Wet gels are laid on a glass plate in the top of a UV light unit. This part surrounds that glass and covers the unit's case. Datum: middle of the top face; x rearward, y across, z up (mm).

- The case is 254 × 343 outside with 1.5 mm walls, its rim at z −1. Screws in its sides, at x ±60, z −10, have 4 mm shoulders; their heads stop 2.4 off the wall.
- A stainless glass seat, 238 × 288 outside and 7 deep, is joined in watertight, flush with the top.
- Two 20 mm table buffers land at x −66.5, y ±155.
- M4 earth connection underneath at x 113, y 155.
- Run-off must pass the case's seam and fall within y ±176.5 and x 132.5.
- 100 N may press on the glass.
- Wiped daily with water and 70% ethanol.
- Quantity: 300 a year.

Run-off decides the shape: a flat top with a skirt folded down all round, 18 mm deep, so that drips leave 17 mm below the case's rim. It is laser cut and folded from 1 mm stainless 304, welded at the corners and then passivated. Bare stainless has no coating for daily wiping to wear away.

The outside is 258 × 347 mm, which drops water 3 mm inside the side limits and 3.5 mm inside the rear one. The skirt stands 1 mm off the case. That equals the inside bend radius, so the rim meets flat metal.

The skirt's outer face lies 2 mm from the case and the screw heads 2.4 mm, so the screws hold the frame down without squeezing the skirt. Their holes are 4.5 mm.

The strips at the two y ends are 29.5 mm wide and give the buffers a flat landing. They reach 26 mm in from the case wall. With all 100 N spread along one strip, bending is 100 × 26/(238 × 1²/6) = 66 MPa, well under the 205 MPa or so at which 304 yields.

CAD program (FreeCAD, mm):

```python
"""Top frame. It lies on the rim of the case. Its screws tighten on their shoulders, and leave the skirt its play."""

import FreeCAD as App
import Part
from FreeCAD import Vector

FOOT_H = 10
T = 1.5
THIN = 1
TRAY_Z = 76
CASE_L = 254
CASE_W = 343
CASE_H = 130
LID_H = 18
GLASS = (230, 280)
LID_PLAY = 1
CORD_FITTED = 3
M4_CLEAR = 4.5
CASE_Z = TRAY_Z + T + FOOT_H
LID_Z = CASE_Z + CASE_H + THIN
LEDGE = [v + 2 * (CORD_FITTED + THIN) for v in GLASS]
X, Y, Z = Vector(1, 0, 0), Vector(0, 1, 0), Vector(0, 0, 1)


def both(size):
    return -size / 2, size / 2


EARTHS = [(Vector(113, 155, -THIN), -Z)]  # the hole for the self-clinching M4 earth stud
LID_SCREWS = [(Vector(x, s * CASE_W / 2, CASE_Z + CASE_H - 9 - LID_Z), Y * s) for s in (-1, 1) for x in both(120)]


def block(length, width, height, x=0, y=0, z=0):
    """A box centred on x and y, standing on z."""
    return Part.makeBox(length, width, height, Vector(x - length / 2, y - width / 2, z))


def rounded(box, radius):
    """The box with its two bottom edges along Y rounded."""
    bottom = box.BoundBox.ZMin
    edges = [e for e in box.Edges
             if abs(e.CenterOfMass.y) < 0.01 and abs(e.CenterOfMass.z - bottom) < 0.01]
    return box.makeFillet(radius, edges)


def channel(width, height, t, length):
    """Sheet bent up along Y, with an inside radius of its thickness."""
    outside = rounded(block(width, length, height), 2 * t)
    inside = rounded(block(width - 2 * t, length, height - t, z=t), t)
    return outside.cut(inside)


def pan(length, width, height, t):
    """A box folded up from z = 0. Its corners are drawn open, also where they are welded shut"""
    sides = channel(length, height, t, width - 6 * t)
    ends = channel(width, height, t, length - 6 * t).rotated(Vector(), Z, 90)
    rise = height - 3 * t
    inside = block(length - 2 * t, width - 2 * t, rise, z=3 * t)
    corners = [block(t + 0.6, t + 0.6, rise, x, y, 3 * t) for x in both(length - t) for y in both(width - t)]
    walls = block(length, width, rise, z=3 * t).cut([inside] + corners)
    return sides.fuse([ends, walls]).removeSplitter()


def drills(places, d, reach=4):
    return [Part.makeCylinder(d / 2, 2 * reach, p - way * reach, way) for p, way in places]


lid = pan(CASE_L + 2 * (THIN + LID_PLAY), CASE_W + 2 * (THIN + LID_PLAY), LID_H, THIN).rotated(Vector(), X, 180)
lid = lid.cut(block(*LEDGE, THIN, z=-THIN))
lid = lid.cut(drills(LID_SCREWS, M4_CLEAR) + drills(EARTHS, 4))

result = lid
Part.show(result)
```
